Keep a battery and its protection board in an open-topped plastic drawer, even when the drawer is turned over. Measure from the midpoint between two screw bosses, y toward the drawer's front end.

- Bosses: at x = ±33.5, 8 mm across, for 2.9 x 13 mm tapping screws in holes 10 mm deep.
- Battery: 290 g, 56 mm wide, from y = −13.5 to +24.5. Its top is 2 mm below the bosses. A foam pad 40 x 9 x 3 mm is to press on it.
- Protection board: 56 mm wide and 4 thick, centred on y = +30, its top level with the bosses.
- A fuse holder with a 2 mm tab goes under each screw head.
- Leads rise from the battery and the board and must pass.

Quantity: 100 a year, used indoors.

A full cover would block the leads, so the lid is only a T. A strap 9 mm wide runs from boss to boss over the battery, and a tongue 12 mm wide reaches 34 mm forward, just past the protection board. The leads rise on both sides of the tongue.

The strap carries the foam pad underneath. In the 2 mm gap the 3 mm foam is squeezed by 1 mm, which takes up differences between packs.

At 4 mm thick the strap is strong enough: the upturned battery's 2.8 N in the middle of 67 mm gives 47 N mm, or 2 N/mm². With the fuse tab's 2 mm, a 13 mm screw still has 7 mm in the boss.

The outline is flat, so it prints in PETG lying down, with no support. The holes are 3.4 mm, loose on the screws.

The model, in build123d:

```python
"""Battery lid. Keeps battery and management board in their pockets."""

from build123d import *

M3_HOLE = 3.4
BMS, BMS_Y = (56, 4, 45), -60
LID_T, LID_W, LID_SCREW, LID_BOSS = 4, 12, (33.5, -90), 8

with BuildPart() as lid:
    with BuildSketch():
        SlotCenterToCenter(2 * LID_SCREW[0], LID_BOSS + 1)
        RectangleRounded(LID_W, BMS_Y + BMS[1] - LID_SCREW[1], 2, align=(Align.CENTER, Align.MIN))
        with GridLocations(2 * LID_SCREW[0], 0, 2, 1):
            Circle(M3_HOLE / 2, mode=Mode.SUBTRACT)
    extrude(amount=LID_T)

result = lid.part
```
